An O-ring of 7.65 x 1.78 mm seals a 7.92 mm turning shaft in a pocket that is open on its lower side, and something must close that side. Measured from the face around the pocket's mouth, the pocket is 2.2 mm deep and 10.8 mm wide, opening to 11.2 mm, inside a hollow of 16 mm. A coil spring, 14.2 mm outside and of 1.4 mm wire, pushes towards this face with 39 N and should bear on the same part. A sleeve of 8.2 mm bore and 11 mm outside stops against it if the shaft is pulled, and stands 1.4 mm below the face at rest. The space is filled with petrol or diesel. Yearly need: 20,000.

A flat ring is enough, because the spring itself holds it in place. It is pierced and blanked from 0.8 mm C260 brass strip in one compound die, then tumbled; any burr faces away from the O-ring.

The outside is 15.2 mm, which leaves 0.4 mm all round in the hollow and a 2 mm wide land beyond the pocket's mouth. The coil's mean diameter of 12.8 mm falls on that land, so the spring clamps the ring without bending it.

The 8.2 mm bore leaves 0.14 mm around a centred shaft, far too narrow for the cord to escape. At 0.8 mm thick, it leaves 0.6 mm of free travel before the sleeve touches.

The model, in FreeCAD:

```python
"""Backing washer."""

import FreeCAD as App
import Part
from FreeCAD import Vector

WASHER_D, WASHER_BORE, WASHER_T = 15.2, 8.2, 0.8  # outside, bore and thickness

disc = Part.makeCylinder(WASHER_D / 2, WASHER_T)
bore = Part.makeCylinder(WASHER_BORE / 2, WASHER_T + 2, Vector(0, 0, -1))

result = disc.cut(bore)
Part.show(result)
```
